Battery packs in a drone are strapped down on a metal frame. They need something between, so that they neither slide nor chafe.

- Each pack is 76 mm wide, weighs 1.93 kg and crosses two beams, each 20 mm wide. One of these parts goes on each crossing.
- A countersunk M4 screw, with a head 9 mm across, lies flush in the beam, on its centre line and 15.5 mm to one side of the pack's middle. It must stay reachable with the part in place.
- Landing load: 3 g.
- Straps press the pack down, and their tension must not fade as the part settles.
- Packs are changed several times a day.
- Yearly need: 800.

Rubber grips both the frame and the pack's case. I choose EPDM sheet, cut by laser and bonded to the beam, so that it stays behind when the pack is lifted out.

At 3 g each pad carries half a pack, 1.93 × 9.81 × 3 / 2 = 28 N. Over some 1,300 mm² that is only 0.02 MPa, so the pad needs no thickness for strength. I keep it at 1 mm: a thin pad has little depth to settle, and the straps stay tight.

It is 70 × 20 mm, the full width of the beam and 3 mm short of the pack's edge on each side. The corners are rounded to 4 mm, so that they don't peel when a pack is dragged across them.

A 10 mm hole, 15.5 mm from the middle, clears the 9 mm screw head. The frame can be unscrewed without lifting the pad.

The part in CadQuery (millimetres):

```python
"""Pack pad. Its hole passes the screw in the frame's beam."""

import math
import cadquery as cq

SINK_D = 9
DECK_POST_R = 104
POST_AT = DECK_POST_R / math.sqrt(2)
PACK_X = 58
PACK_PAD = (70, 20, 1)


def pad(w, l, thick):
    return (
        cq.Workplane("XY")
        .box(w, l, thick, centered=(True, True, False))
        .edges("|Z")
        .fillet(4)
    )


result = (
    pad(*PACK_PAD)
    .cut(
        cq.Workplane("XY")
        .center(POST_AT - PACK_X, 0)
        .circle((SINK_D + 1) / 2)
        .extrude(PACK_PAD[2])
    )
)
```
